The turning plate over a twin-wheel drive. Datum: swivel axis and the slewing ring's seat.

- Slewing ring above: its outer ring turns with the plate, on twenty M16 threads on a 626 circle. It needs grease from below at two ports on that circle, at 54 and 234 degrees.
- A fixed cup of 298 passes through the middle.
- Two lugs, 240 wide, will be welded underneath, from 220 to 290 fore and aft. Each carries up to 221 kN.
- Tilted wheels rise to 52 below the seat. The drive box's tilt ends against the plate's underside.
- A stop post, 40 x 120, stands 370 out on one side: two M20 screws 76 apart and a 16 dowel. It is pushed with 47 kN, 100 above its foot.
- A cable tray needs four M6 threads on a 722 circle.
- 80 a year.

Flatness under the ring comes first, and welding the lugs would spoil it. So the plate is flame-cut from 55 mm S355, the lugs are welded on, and the weldment is stress-relieved. Only then is the ring's seat milled 6 deep. A 440 boss stays standing inside the ring, and 49 is left under the seat.

The lugs lie close to the ring's screws: about 58 of lever gives 221 kN x 58 = 12.8 kN m. Over one lug's width of 240 that is 133 MPa. The underside keeps less than 4 to the tilted wheels, so all ring screw heads are sunk 17 deep.

The disc is 750 across, with a 320 hole that clears the cup by 11. An ear 150 wide reaches to 405 and carries the stop post, 15 beyond its face. The grease ways go straight through, with M10x1 nipples below.

The model, in CadQuery:

```python
"""Top plate. z = 0 is its underside, and the ring's seat is at z = 49; angles count from +x, and the ear points to -x.
The ear carries the stop post. The slewing ring is greased through the plate, from below."""

import math
import cadquery as cq

CLAMP_HOLE = 9
YOKE_T = 49
YOKE_D = 750
YOKE_HOLE = 320
YOKE_BOSS_D = 440
YOKE_EAR_R = 405
YOKE_EAR_W = 150
RING_OUTER_PCD = 626
RING_SCREWS = 20
RING_FACED = 6
RING_CLAMP_PCD = 390
GREASE_ANGLE = 54
STOP_POST_R = 370
STOP_POST_SCREWS = 76
DOWEL_D = 16
DOWEL_L = 50
TRAY_PCD = 722
PITCH = {3: 0.5, 4: 0.7, 5: 0.8, 6: 1, 8: 1.25, 10: 1.5, 12: 1.75, 16: 2, 20: 2.5}
CLEAR = {3: 3.4, 4: 4.5, 5: 5.5, 6: 6.6, 8: 9, 10: 11, 12: 13.5, 16: 17.5, 20: 22}
SIGNS = (-1, 1)


def polar(radius, angle):
    return radius * math.cos(math.radians(angle)), radius * math.sin(math.radians(angle))


def bolt_circle(pcd, count):
    """Holes that straddle the axes."""
    return [polar(pcd / 2, (k + 0.5) * 360 / count) for k in range(count)]


def tapped(body, points, d, depth):
    """A blind thread at each point, with the tap drill's hole three pitches deeper."""
    pitch = PITCH[d]
    body = body.pushPoints(points).hole(d, depth)
    return body.pushPoints(points).hole(round(d - pitch, 1), depth + 3 * pitch)


STOP_POST_HOLES = [(-STOP_POST_R, i * STOP_POST_SCREWS / 2) for i in SIGNS]
RING_CLAMPS = bolt_circle(RING_CLAMP_PCD, 4)
# drilled from below, where the workplane's y is reversed
GREASE_PORTS = [polar(i * RING_OUTER_PCD / 2, -GREASE_ANGLE) for i in SIGNS]

ear = (
    cq.Workplane("XY")
    .box(YOKE_EAR_R, YOKE_EAR_W, YOKE_T, centered=(False, True, False))
    .translate((-YOKE_EAR_R, 0, 0))
    .edges("|Z")
    .fillet(20)
)
boss = cq.Workplane("XY").circle(YOKE_BOSS_D / 2).extrude(YOKE_T + RING_FACED)

plate = (
    cq.Workplane("XY")
    .circle(YOKE_D / 2)
    .extrude(YOKE_T)
    .union(ear)
    .faces(">Z")
    .workplane(origin=(0, 0, 0))
    .pushPoints([(-STOP_POST_R, 0)])
    .hole(DOWEL_D, DOWEL_L / 2)
)
plate = tapped(plate, bolt_circle(TRAY_PCD, 4), 6, 12)

plate = (
    plate.union(boss)
    .faces(">Z")
    .workplane(origin=(0, 0, 0))
    .pushPoints([(0, 0)])
    .hole(YOKE_HOLE)
    .pushPoints(RING_CLAMPS)
    .hole(CLAMP_HOLE)
    .faces("<Z")
    .workplane(origin=(0, 0, 0))
    .pushPoints(bolt_circle(RING_OUTER_PCD, RING_SCREWS))
    .cboreHole(CLEAR[16], 26, 17)
    .pushPoints(STOP_POST_HOLES)
    .cboreHole(CLEAR[20], 33, 21)
    .pushPoints(GREASE_PORTS)
    .cboreHole(9, 10, 10)  # M10x1 for the grease nipple
)

result = plate
```
